Design the front half of a two-stage spur gearbox for a model crawler, 150 a year. Positions are (right, up) in mm from the car's centre line and the top of the mounting plate; depth counts back from the motor's face.

- Output shaft (-15.5, 16.5) and layshaft (-1.0, 17.3): each runs in a flanged bearing, 5 x 10 x 4, with its flange inside. Their gears are 22.7 mm across and lie between 5 and 18 mm deep.
- Motor (13.0, 21.0): 8.98 mm boss, two M3 screws 19 mm apart, one above the other. Its 35 mm bell spins 8 mm ahead of the face.
- Three 2.4 mm motor leads leave side by side toward the upper left and must stay clear of the bell.
- A 4 mm cover, 19 mm deep, carries the rear bearings and must line up with yours.
- Plate: M3 screws from below at 8 right, 5.5 and 14.5 deep. It twists in use.

The output delivers 1.15 N m at most. The motor runs hot.

Heat from the motor rules out PETG, so the case is ASA. It prints on the motor's face with the open side up. A print won't hold gear centres, so the seats for motor, bearings and dowels are reamed together in one jig.

The front wall is 4 mm, the width of a bearing. Behind it two 24 mm pockets clear the gears by 0.65 mm, a slot clears the motor's pinion and screws, and the rest stays solid for six cover screws. Two pressed dowels line up the cover.

Only a 24 mm wide foot touches the plate; the rest stands 0.8 mm off, so the plate can twist beneath it. The screws lie 12 mm from either edge of the foot, so 1.15 N m pulls 1,150 / 12 = 96 N, shared by two.

A tongue 7 mm wide and 3 mm thick, flush with the motor's face, lets a cable tie hold the leads flat. That leaves 8 - 2.4 = 5.6 mm to the bell. Its wider head keeps the tie on.

The part in build123d (millimetres):

```python
"""Gearbox case."""

from build123d import *

PIN_PRESS_PLASTIC = 1.98
BEARING_OD = 10
STOUT_OD = 13
HEAD_BEARING_OD = 16
SPOOL_BEARING_OD = 12
BEARING_SEAT_D, STOUT_SEAT_D, HEAD_SEAT_D, SPOOL_BEARING_SEAT_D = (d - 0.01 for d in (BEARING_OD, STOUT_OD, HEAD_BEARING_OD, SPOOL_BEARING_OD))  # N7
CLEAR = {2: 2.4, 2.5: 2.9, 3: 3.4}
PILOT = {2.5: 2.1, 3: 2.5}  # for thread-forming screws in printed pieces
EDGE = 0.3  # lead-ins and broken edges
FOOT_SCREWS = [(8, 21.5), (8, 30.5)]  # hold the gearbox from below
FOOT_PILOT_L = 7.5
GEARBOX_AT = 36
CASE_L = 19
CASE_WALL = 4
CASE_RELIEF = 0.8  # the case stands on a narrow foot, so that the mounting plate can twist under it
CASE_OUTLINE = [(-29.5, CASE_RELIEF, 1), (-5, CASE_RELIEF), (-4, 0), (20, 0), (21, CASE_RELIEF), (30, CASE_RELIEF, 1), (30, 42.8, 17), (-23, 29.5, 2), (-29.5, 23)]
COVER_SCREWS = [(-27.2, 25.8), (-1, 31.8), (22.5, 30), (26.5, 4), (-7.5, 3.8), (-25, 4)]
COVER_PINS, COVER_PIN_IN = [(-9, 30), (23, 10)], 5  # dowels keep the cover's bearings in line with the case's
CASE_EAR_R = 3.4
MODULE = 0.5
PINION_TEETH = 14
GEAR_TEETH = 44
SHIFT = 0.3
GEAR_CENTRES = MODULE * (PINION_TEETH + GEAR_TEETH) / 2
PINION_TIP_D = MODULE * (PINION_TEETH + 2 + 2 * SHIFT)
GEAR_ROOM_D = 24
OUTPUT_AT, LAYSHAFT_ANGLE, MOTOR_ANGLE = Vector(-15.5, 16.5), 3, 15
LAYSHAFT_AT = OUTPUT_AT + Vector(GEAR_CENTRES, 0).rotate(Axis.Z, LAYSHAFT_ANGLE)
MOTOR_AT = LAYSHAFT_AT + Vector(GEAR_CENTRES, 0).rotate(Axis.Z, MOTOR_ANGLE)
MOTOR_D = 35
MOTOR_HOLES = 19
MOTOR_SEAT_D = 9
PHASE_ANGLE = 135
ANCHOR_AT, ANCHOR_W, ANCHOR_T = 24, 7, 3  # from the motor's axis; the leads are tied down on this tongue of the case, clear of the bell
ANCHOR_HEAD_AT, ANCHOR_HEAD_L, ANCHOR_HEAD_W = ANCHOR_AT + 2.5, 2, 10  # its head keeps the tie on
BASE = (Align.CENTER, Align.CENTER, Align.MIN)
SIDES = (-1, 1)


def outline(points, plane=Plane.XY):
    """A sketch through the points (u, v) or (u, v, corner radius), facing the way that its plane does."""
    corners = [tuple(p[:2]) for p in points]
    if sum(a[0] * b[1] - b[0] * a[1] for a, b in zip(corners, corners[1:] + corners[:1])) < 0:
        corners.reverse()
    with BuildSketch(plane) as sketch:
        Polygon(*corners, align=None)
        for u, v, radius in (p for p in points if len(p) == 3):
            fillet(sketch.vertices().sort_by_distance((u, v, 0))[0], radius)
    return sketch.sketch


def both_sides(points, column=0):
    """The points and, in reverse, their mirror images."""
    return [*points, *(tuple(-v if k == column else v for k, v in enumerate(p)) for p in reversed(points))]


def hole(at, along, d, depth):
    with Locations(Plane(at, z_dir=along)):
        Cylinder(d / 2, depth, align=BASE, mode=Mode.SUBTRACT)


def lead_in(at, along, mouth):
    """A 90 degree countersink."""
    with Locations(Plane(at, z_dir=along)):
        Cone(mouth / 2, mouth / 2 - 1, 1, align=BASE, mode=Mode.SUBTRACT)


def seat_hole(at, along, d, depth):
    hole(at, along, d, depth)
    lead_in(at, along, d + 2 * EDGE)


def case_outline():
    with BuildSketch() as sketch:
        add(outline(CASE_OUTLINE))
        with Locations(COVER_SCREWS[0]):
            Circle(CASE_EAR_R)
        with Locations(OUTPUT_AT, LAYSHAFT_AT):
            Circle(BEARING_SEAT_D / 2, mode=Mode.SUBTRACT)
    return sketch.sketch


MOTOR_SCREWS = [MOTOR_AT + Vector(0, s * MOTOR_HOLES / 2) for s in SIDES]
PHASE_FRAME = Pos(MOTOR_AT) * Rot(0, 0, PHASE_ANGLE)  # x runs out along the motor's leads

stem, head = ANCHOR_W / 2, ANCHOR_HEAD_W / 2
anchor = [(MOTOR_D / 2 - 2, stem), (ANCHOR_HEAD_AT, stem), (ANCHOR_HEAD_AT, head, 0.5), (ANCHOR_HEAD_AT + ANCHOR_HEAD_L, head, 1)]
with BuildPart() as case:
    extrude(case_outline(), CASE_L)
    extrude(outline(both_sides(anchor, 1), Plane(PHASE_FRAME)), ANCHOR_T)  # flush with the motor's face, so it lies on the print bed
    with BuildSketch(Plane.XY.offset(CASE_WALL)):
        with Locations(OUTPUT_AT, LAYSHAFT_AT):
            Circle(GEAR_ROOM_D / 2)
        with Locations(MOTOR_AT):
            SlotCenterToCenter(MOTOR_HOLES - 2.5, PINION_TIP_D + 1.7, rotation=90)
    extrude(amount=CASE_L, mode=Mode.SUBTRACT)
    seat_hole(MOTOR_AT, (0, 0, 1), MOTOR_SEAT_D, CASE_WALL)
    for at in (OUTPUT_AT, LAYSHAFT_AT):
        lead_in(at + (0, 0, CASE_WALL), (0, 0, -1), BEARING_SEAT_D + 2 * EDGE)
    for x, y in COVER_PINS:
        hole((x, y, CASE_L), (0, 0, -1), PIN_PRESS_PLASTIC, COVER_PIN_IN + 1)
    for at in MOTOR_SCREWS:
        hole(at, (0, 0, 1), CLEAR[3], CASE_WALL)
    for x, y in COVER_SCREWS:
        hole((x, y, CASE_L), (0, 0, -1), PILOT[2.5], 9)
    for x, y in FOOT_SCREWS:
        hole((x, 0, GEARBOX_AT - y), (0, 1, 0), PILOT[3], FOOT_PILOT_L)

result = case.part
```
